Two free-running rear wheels sit on a fixed 20 mm axle, one outside each plywood wall of a small robot. Something must keep each hub off its wall, and that is the piece to design.

From the wall's outer face to the hub's inner end is 11.5 mm. The hub needs 0.3 mm of end play on this side. It is plastic and 40 mm across. A slotted disc with a 44 mm hole turns round the same space.

In a sideways slide the hub pushes inward with up to 90 N. The hub turns; your piece needn't. Indoors, dry, some dust. Make two for the one robot.

A plain ring is enough. Its length is 11.5 − 0.3 = 11.2 mm, and its 20.2 mm bore slides on the axle by hand.

The outside diameter is the free choice. At 28 mm the ring bears on the plywood over about 295 mm². 90 N then gives 0.3 MPa, which will not dent the wall. It also stays inside the hub's 40 mm face and well clear of the disc's 44 mm hole.

I turn it from free-cutting steel, since it is a short job of drilling, facing and parting from bar. Steel also gives the plastic hub a hard, smooth face to rub on. Zinc plating keeps that face from rusting.

The model, in OpenSCAD:

```openscad
// Wheel spacer.

$fn = 96;

TRACK = 268;
HUB_INNER = 22.5;
WHEEL_BORE = 20.2;
WHEEL_PLAY = 0.3;
WHEEL_SPACER_D = 28;
WHEEL_SPACER_END = TRACK / 2 - HUB_INNER - WHEEL_PLAY;
FRAME_HALF = 100;
bore = WHEEL_BORE;
d = WHEEL_SPACER_D;
width = WHEEL_SPACER_END - FRAME_HALF;
eps = 0.01;

module ring() {
    difference() {
        cylinder(d = d, h = width);
        translate([0, 0, -eps])
            cylinder(d = bore, h = width + 2 * eps);
    }
}

ring();
```
